Two belt drives in a robot arm each hang a 400 W servo on a plate like this, which makes 1,200 a year. The plate lies on four cast posts, 15 mm across, with M5 threads at x −10 and 20 and y ±55 from the motor's axis. The servo stands on top, shaft down, with a 50 mm pilot and four M5 screws on a 70 mm circle; its 42 mm pinion must pass through. One of the two also carries a brake underneath, on four M4 screws on a 64 mm circle, at 60° and 120° to either side of +x. The belt pulls toward +x with up to 170 N plus its preload. The motor must slide 4 mm either way, and a fitter must be able to set the tension with a spanner.

A flat plate with one bent tab does the whole job, so it is laser-cut from 5 mm S235, bent, tapped and zinc-plated. Five millimetres give an M5 screw one diameter of thread, so motor and brake need no nuts. The plate measures 64 x 124 mm. Its 50.2 mm hole clears the pilot and lets the pinion through.

Four slots allow 8 mm of travel. For the tension, a 14 mm wide tab bends down on the −x side, in line with a post. An M5 bolt through the tab, 14 mm below the plate, pushes against that post and draws the motor back from the driven pulley. The slot screws then clamp the plate, so the bolt does not carry the running load alone. A 5 mm wide relief beside the tab runs 3 mm past the bend, so the sheet does not tear there.

The part in CadQuery (millimetres):

```python
"""Motor plate."""

import math
import cadquery as cq

CLEAR = {3: 3.4, 4: 4.5, 5: 5.5, 6: 6.6, 8: 9, 10: 11}
SMALL_SERVO = {"pilot": 50, "pcd": 70, "screw": 5}
MOTOR_POST_X = (-10, 20)
MOTOR_POST_Y = 55
MOTOR_PLATE = (64, 124, 4)
MOTOR_PLATE_T = 5
SLOT_TRAVEL = 8
TAB_X, TAB_W, TAB_DROP, TAB_BOLT_DROP = -35, 14, 28, 19
BRAKE_PCD = 64


def polar(r, angle):
    return r * math.cos(math.radians(angle)), r * math.sin(math.radians(angle))


def both_sides(points):
    return [(x, side * y) for x, y in points for side in (1, -1)]


MOTOR_POSTS = both_sides([(x, MOTOR_POST_Y) for x in MOTOR_POST_X])
BRAKE_HOLES = both_sides([polar(BRAKE_PCD / 2, 60), polar(BRAKE_PCD / 2, 120)])

TAB_Y = MOTOR_POST_Y
TAB_RELIEF = (TAB_X + 2.6 * MOTOR_PLATE_T, MOTOR_PLATE_T)  # where it ends, and its width


def make_motor_plate():
    t, edge = MOTOR_PLATE_T, TAB_Y - TAB_W / 2
    width, length, radius = MOTOR_PLATE
    plate = (
        cq.Workplane("XY")
        .box(width, length, t, centered=(True, True, False))
        .edges("|Z")
        .fillet(radius)
    )
    relief = cq.Workplane("XY", origin=(TAB_RELIEF[0] - 30, edge - TAB_RELIEF[1], 0)).box(
        30, 30, t, centered=False
    )
    # the tab for the tension bolt
    tab = (
        cq.Workplane("XZ", origin=(0, TAB_Y, 0))
        .moveTo(TAB_RELIEF[0], t)
        .lineTo(TAB_X + 2 * t, t)
        .tangentArcPoint((TAB_X, -t), relative=False)
        .lineTo(TAB_X, t - TAB_DROP)
        .lineTo(TAB_X + t, t - TAB_DROP)
        .lineTo(TAB_X + t, -t)
        .tangentArcPoint((TAB_X + 2 * t, 0), relative=False)
        .lineTo(TAB_RELIEF[0], 0)
        .close()
        .extrude(TAB_W / 2, both=True)
    )
    bolt_hole = (
        cq.Workplane("YZ", origin=(TAB_X, TAB_Y, t - TAB_BOLT_DROP)).circle(5 / 2).extrude(t)
    )
    return (
        plate.cut(relief)
        .union(tab)
        .cut(bolt_hole)
        .faces(">Z")
        .workplane(origin=(0, 0, 0))
        .hole(SMALL_SERVO["pilot"] + 0.2)
        .polarArray(SMALL_SERVO["pcd"] / 2, 45, 360, 4)
        .hole(SMALL_SERVO["screw"])
        .pushPoints(BRAKE_HOLES)
        .hole(4)
        .pushPoints(MOTOR_POSTS)
        .slot2D(SLOT_TRAVEL + CLEAR[5], CLEAR[5])
        .cutThruAll()
    )


result = make_motor_plate()
```
